- Gives a prosthetic hand's middle finger its shape inside the glove, and passes the grip from the finger's metal core to the glove.
- Origin in the finger's pivot, in the core's mid-plane; x toward the wrist, z to the back of the hand.
- Core: 6 mm thick. Its side view runs round circles (x, z, radius): (-26, 2.2, 4.5), (-47, 1.2, 3.5), (-66, -7.5, 3), (-79, -15.5, 3).
- Glove: 2 mm thick. Outside sections (x, z, half depth, half width): (-35, 0.5, 10.5, 9.5), (-50, -1, 10, 9.5), (-67, -9, 9.5, 9), (-80, -16.5, 8, 8.5), (-88, -21.5, 4.5, 5).
- Soft foam fills the glove up to x = -24.5.
- Up to 100 N from the thumb, on the palm side near the tip.
- It goes on from the fingertip, after the core is fitted. 20 a year.

The outside is free-form and the inside follows a bent core, so I sinter it in nylon; no cutter would reach that slot easily. The outer form is the glove's inside less 0.15 mm, which lets the glove slide over.

The grip comes from the palm side, so the material belongs there and beside the core. The slot is 6.3 mm wide, with about 4 mm of nylon on each flank, and its floor lies against the core's palm side. The thumb's 100 N thus press nylon on aluminium, and adhesive only has to stop the pad from slipping off.

A closed sleeve could not be pushed over a core that bends by some 30 degrees. I leave the slot open toward the back of the hand, except over the core's last 18 mm, where the pad caps the straight end of the core. It goes on along that end and then lies down over the rest. It starts at x = -24.5, where the foam ends.

CAD program (FreeCAD, mm):

```python
"""Middle pad. The origin is in the middle of the wrist; the finger's pivot, in the core's mid-plane, is at (-80, -3, 18)."""

import math
import FreeCAD as App
import Part
from FreeCAD import Vector


def polar(radius, degrees, centre=(0, 0)):
    return centre[0] + radius * math.cos(math.radians(degrees)), centre[1] + radius * math.sin(math.radians(degrees))


def side(y, at=(0, 0)):
    """The place of a piece drawn in side view: its Z points to -Y."""
    return App.Placement(Vector(at[0], y, at[1]), App.Rotation(Vector(1, 0, 0), 90))


WRIST_D = 54
KNUCKLE = (-80, 18)
DIGIT_THICK = 6
MIDDLE_Y = 0
FINGER_SPINE = [(0, 0, 7.5), (-26, 2.2, 4.5), (-47, 1.2, 3.5), (-66, -7.5, 3), (-79, -15.5, 3)]  # from the pivot: x, z, half depth
FINGER_PAD_X = -104.5
PAD_GAP = 0.15
GLOVE_WALL = 2
PALM_HOOPS = [
    [(-30, -22, 20), (-30, -9, 27), (-30, 5, 28), (-30, 18, 23), (-30, 32, 16), (-29, 37.5, 7), (-27, 36, -3), (-24, 30, -13), (-24, 20, -22), (-24, 6, -27), (-25, -7, -27), (-25, -21.5, -20), (-27, -31, -8), (-29, -32.5, 8)],
    [(-56, -27, 26), (-56, -12, 32), (-56, 6, 31), (-56, 23, 26), (-54, 35, 18), (-50, 41, 6), (-44, 39, -4), (-38, 33, -14), (-38, 22, -22), (-39, 8, -28), (-42, -7, -30), (-43, -24.5, -25), (-48, -35, -11), (-53, -36, 9)],
    [(-81, -31, 32), (-81, -13, 35), (-81, 7, 32), (-80, 26, 24), (-77, 40, 13), (-72, 44, 2), (-62, 43, -6), (-52, 35, -15), (-52, 24, -22), (-54, 9, -29), (-62, -5, -33), (-63, -22, -32), (-72, -33, -16), (-80, -37, 12)]]
PALM_FRONT = [  # rows: above the fingers, below them, above the thumb, below it
    [(-101, -31, 28), (-102, -13, 28), (-101, 7, 25), (-99, 26, 16), (-95, 41, 7)],
    [(-101, -33, 12), (-106, -13, 10), (-105, 7, 5), (-103, 26, -3), (-96, 41, -6)],
    [(-92, -23, -22), (-92, -2, -21), (-86, 11, -13), (-83, 26, -11), (-80, 40, -11)],
    [(-78, -20, -37), (-78, -3, -34), (-70, 11, -26), (-65, 25, -20), (-64, 36, -15)]]
DIGITS = {  # for a cell of the palm's front: y, then rows of x, z, half depth, half width
    (0, 0): (-24, [(-114, 20.5, 10, 9.5), (-129, 20, 9.5, 9.5), (-146, 12, 9, 9), (-159, 3.5, 8, 8.5), (-166, -2, 4.5, 5)]),
    (0, 1): (-3, [(-115, 18.5, 10.5, 9.5), (-130, 17, 10, 9.5), (-147, 9, 9.5, 9), (-160, 1.5, 8, 8.5), (-168, -3.5, 4.5, 5)]),
    (0, 2): (17, [(-114, 10, 9.5, 8.5), (-129, 6.5, 9, 8.5), (-143, -1, 8.5, 8), (-154, -8, 7.5, 7.5), (-161, -13, 4, 4.5)]),
    (0, 3): (35, [(-110, -1.5, 8, 7.5), (-121, -4.5, 8, 7.5), (-131, -9, 7.5, 7.5), (-139, -13, 7, 7), (-145, -16.5, 4, 4)]),
    (2, 0): (-13, [(-93, -34, 10, 11), (-101, -42, 10, 10.5), (-108, -49, 10.5, 11), (-115, -56.5, 10, 10.5), (-120, -63, 6, 6.5)])}


def patch_nets(points, quads):
    """For each quad of a cage the 4 x 4 net of its smooth patch, and for each cage point its place and normal on the skin."""
    round_point, on_edge, inner = {}, {}, {}
    for quad in quads:
        for k, v in enumerate(quad):
            round_point.setdefault(v, []).append(quad)
            on_edge[v, quad[k - 3]] = quad
    for quad in quads:
        for k, v in enumerate(quad):
            n = len(round_point[v])
            inner[quad, v] = (points[v] * n + (points[quad[k - 1]] + points[quad[k - 3]]) * 2 + points[quad[k - 2]]) / (n + 5)
    place = [sum((inner[q, v] for q in round_point[v]), Vector()) / len(round_point[v]) for v in range(len(points))]

    def edge(v, w):
        return (inner[on_edge[v, w], v] + inner[on_edge[w, v], v]) / 2

    normal, nets = [Vector() for _ in points], []
    for quad in quads:
        a, b, c, d = quad
        nets.append([[place[a], edge(a, d), edge(d, a), place[d]], [edge(a, b), inner[quad, a], inner[quad, d], edge(d, c)],
                     [edge(b, a), inner[quad, b], inner[quad, c], edge(c, d)], [place[b], edge(b, c), edge(c, b), place[c]]])
        for k, v in enumerate(quad):
            normal[v] = normal[v] + (edge(v, quad[k - 3]) - place[v]).cross(edge(v, quad[k - 1]) - place[v]).normalize()
    return nets, place, [n.normalize() for n in normal]


def bezier_face(net):
    """The face of a 4 x 4 net of poles."""
    surface = Part.BezierSurface()
    surface.increase(3, 3)
    for i, row in enumerate(net, 1):
        for j, pole in enumerate(row, 1):
            surface.setPole(i, j, pole)
    return surface.toShape()


def skin(marks, quads, inset=0.0):
    """A smooth solid through the marks of a closed cage of quads, smaller all round by inset."""
    def through(targets):
        cage = list(targets)
        for _ in range(8):
            cage = [p + t - on for p, t, on in zip(cage, targets, patch_nets(cage, quads)[1])]
        return patch_nets(cage, quads)

    nets, _, normals = through(marks)
    if inset:
        nets = through([p - n * inset for p, n in zip(marks, normals)])[0]
    patches = Part.makeCompound([bezier_face(net) for net in nets])
    patches.sewShape()
    return Part.Solid(patches.Shells[0])


def hand_body(inset=0.0):
    """The hand's outer form: wrist, palm, four fingers and thumb as one skin."""
    marks, quads = [], []

    def mark(points):
        marks.extend(Vector(*p) for p in points)
        return list(range(len(marks) - len(points), len(marks)))

    def bridge(near, far):
        quads.extend((near[k - 1], near[k], far[k], far[k - 1]) for k in range(len(near)))
        return far

    count = len(PALM_HOOPS[0])
    hoops = [[(x, *polar(WRIST_D / 2 - 0.3, 132 - k * 360 / count)) for k in range(count)] for x in (14, 1, -12)] + PALM_HOOPS
    ring, (pole,) = mark(hoops[0]), mark([(24, 0, 0)])
    quads.extend((pole, ring[k], ring[k - 1], ring[k - 2]) for k in range(0, count, 2))
    for points in hoops[1:]:
        ring = bridge(ring, mark(points))
    grid = [mark(row) for row in PALM_FRONT]
    bridge(ring, [*grid[0], grid[1][4], grid[2][4], *grid[3][::-1], grid[2][0], grid[1][0]])
    for i in range(3):
        for j in range(4):
            ring = [grid[i][j], grid[i][j + 1], grid[i + 1][j + 1], grid[i + 1][j]]
            y, rows = DIGITS.get((i, j), (0, []))
            for k, (x, z, thick, wide) in enumerate(rows):
                before, after = rows[max(k - 1, 0)], rows[min(k + 1, len(rows) - 1)]
                up = Vector(after[1] - before[1], 0, before[0] - after[0]).normalize()
                ring = bridge(ring, mark([Vector(x, y + wide * c, z) + up * (thick * s) for c, s in (polar(1, a) for a in (135, 45, -45, -135))]))
            quads.append(tuple(ring))
    return skin(marks, quads, inset)


def block(x, y, z):
    """A box between limits."""
    return Part.makeBox(x[1] - x[0], y[1] - y[0], z[1] - z[0], Vector(x[0], y[0], z[0]))


def lever(*eyes):
    """Outline round a chain of circles (x, y, radius) and their tangents."""
    links = []
    for (*a, ra), (*b, rb) in zip(eyes, eyes[1:]):
        way, spread = math.degrees(math.atan2(b[1] - a[1], b[0] - a[0])), math.degrees(math.acos((ra - rb) / math.dist(a, b)))
        a1, a2, a3 = (Vector(*p) for p in (polar(ra, way + spread, a), polar(-ra, way, a), polar(ra, way - spread, a)))
        b1, b2, b3 = (Vector(*p) for p in (polar(rb, way - spread, b), polar(rb, way, b), polar(rb, way + spread, b)))
        links.append(Part.Face(Part.Wire([
            Part.Arc(a1, a2, a3).toShape(),
            Part.LineSegment(a3, b1).toShape(),
            Part.Arc(b1, b2, b3).toShape(),
            Part.LineSegment(b3, a1).toShape()])))
    return links[0].fuse(links[1:]).removeSplitter()


def digit_cut(outline, y, pivot):
    """An outline in side view as deep as a digit and its gaps; y is the digit's +Y face."""
    placed = outline.transformed(side(y + PAD_GAP, pivot).toMatrix())
    return placed.extrude(Vector(0, -DIGIT_THICK - 2 * PAD_GAP, 0))


def digit_socket(y, pivot, spine):
    """The room for a finger or the thumb in a pad."""
    return digit_cut(lever(*((x, z, r + PAD_GAP) for x, z, r in spine)), y, pivot)


number = 1

y = DIGITS[0, number][0]
pad = hand_body(GLOVE_WALL + PAD_GAP)
pad = pad.common(block((2 * FINGER_PAD_X, FINGER_PAD_X), (y - 8.5, y + 8.5), (-25, 40)))
pad = pad.cut(digit_socket(MIDDLE_Y, KNUCKLE, FINGER_SPINE))
corners = [Vector(*p) for p in (*(eye[:2] for eye in FINGER_SPINE[:-1]), (FINGER_SPINE[-1][0], 15), (0, 15))]
opening = Part.Face(Part.makePolygon(corners + corners[:1]))
pad = pad.cut(digit_cut(opening, MIDDLE_Y, KNUCKLE)).removeSplitter()

result = pad
Part.show(result)
```
